Design the spur gear that sits on each axle of a six-wheeled pipe crawler and links the three wheels of a side. It meshes with one or two idlers of 66 teeth, module 1, 20°, 6 mm wide, at 54 mm centres.

The axle is 12 mm in diameter, with a 4 × 4 × 8 mm parallel key standing 1.5 mm proud. Measured along the axle from the shim at the bearing, the gear's place runs from 0 to 10 mm and must be filled, because the gear also spaces the next part. The idlers lie between 0 and 6 mm. The hull's floor is 25 mm below the axle.

One gear may have to pass a whole side's torque: 2.3 N m rated and 3.1 N m peak, in both directions, at 70 rpm. The space is packed with grease. We need 240 a year.

The centres settle the teeth: 2 × 54 - 66 = 42, so the gear is 44 mm over its tips and clears the floor by 3 mm.

At 3.1 N m the tooth force is 3.1 / 0.021 = 148 N. On a 6 mm face that bends the tooth by about 148 / (6 × 0.4) = 62 MPa, which is light for 42CrMo4. The same steel suits the keyway, where the key pushes with 3.1 / 0.006 = 517 N.

The blank is turned, the teeth are hobbed and the keyway is cut through. The teeth take the first 6 mm, in line with the idlers. A 22 mm hub fills the other 4 mm, so the full 8 mm of key lies inside the gear, and it leaves 3.2 mm of wall over the keyway. The keyway has 0.3 mm of room above the key, so the bore alone centres the gear. Teeth are cut with 0.08 mm of backlash allowance.

The part in build123d (millimetres):

```python
"""Axle gear."""

import math
from build123d import *

KEY_W, KEY_L, KEY_SUNK, KEY_ROOM = 4, 8, 2.5, 1.8  # DIN 6885 A key
KEY = (KEY_W, KEY_L, KEY_SUNK, KEY_ROOM)
AXLE_R = 6
GEAR_HUB_L = 10
BACKLASH = 0.08
SPUR_MODULE = 1
AXLE_TEETH = 42
SPUR_W = 6


def polar(r, angle):
    return r * math.cos(math.radians(angle)), r * math.sin(math.radians(angle))


def section(*corners):
    """A half section to revolve about z, from (r, z) corners; a third number chamfers that corner."""
    points = []
    for k, corner in enumerate(corners):
        here = Vector(corner[0], 0, corner[1])
        if len(corner) == 2:
            points.append(here)
        else:
            points += [here + (Vector(n[0], 0, n[1]) - here).normalized() * corner[2] for n in (corners[k - 1], corners[(k + 1) % len(corners)])]
    return Face(Wire.make_polygon(points))


def above(z):
    return Plane.XY.offset(z)


def slab(x0, x1, y0, y1, z, radius=0):
    with BuildSketch(above(z)) as sketch:
        with Locations(((x0 + x1) / 2, (y0 + y1) / 2)):
            RectangleRounded(abs(x1 - x0), abs(y1 - y0), radius) if radius else Rectangle(abs(x1 - x0), abs(y1 - y0))
    return sketch.sketch


def keyway(bore_r, z, key=KEY):
    wide, _, _, room = key
    return slab(-wide / 2, wide / 2, 0, bore_r + room, z)


def half_tooth(module, teeth, radius, backlash):
    """Half the angle that a 20 degree involute tooth takes up at that radius, in degrees."""
    pitch_r, alpha = module * teeth / 2, math.radians(20)
    here = math.acos(min(1, pitch_r * math.cos(alpha) / radius))
    return math.degrees((math.pi * module / 2 - backlash) / (2 * pitch_r) + math.tan(alpha) - alpha - math.tan(here) + here)


def tooth_gaps(module, teeth, z):
    """What the hob takes from a spur gear's blank; a tooth stands on +x."""
    pitch_r = module * teeth / 2
    root, tip = pitch_r - 1.25 * module, pitch_r + 1.2 * module
    start = max(pitch_r * math.cos(math.radians(20)), root + 0.3 * module)
    half = lambda r: 180 / teeth - half_tooth(module, teeth, r, BACKLASH)
    flank = [(r, half(r)) for r in (start, (start + tip) / 2, tip)]
    foot = half(start) - math.degrees(0.15 * module / root)
    with BuildSketch(above(z)) as gap:
        with BuildLine():
            for side in (-1, 1):
                ThreePointArc(*[polar(r, side * a) for r, a in flank])
            Polyline(polar(start, -half(start)), polar(root, -foot), polar(root, foot), polar(start, half(start)))
            Line(polar(tip, -half(tip)), polar(tip, half(tip)))
        make_face()
    return Sketch([gap.sketch.faces()[0].rotate(Axis.Z, (k + 0.5) * 360 / teeth) for k in range(teeth)])


def gear_blank(bore_r, hub_r, tip_r, wide, long):
    """Teeth from z = 0 to wide, and a hub on to long."""
    return section((bore_r, 0, 0.3), (tip_r, 0), (tip_r, wide), (hub_r, wide), (hub_r, long, 0.4), (bore_r, long, 0.3))


with BuildPart() as gear:
    revolve(gear_blank(AXLE_R, 11, SPUR_MODULE * (AXLE_TEETH / 2 + 1), SPUR_W, GEAR_HUB_L), Axis.Z)
    extrude(tooth_gaps(SPUR_MODULE, AXLE_TEETH, 0), SPUR_W, mode=Mode.SUBTRACT)
    extrude(keyway(AXLE_R, 0), GEAR_HUB_L, mode=Mode.SUBTRACT)

result = gear.part
```
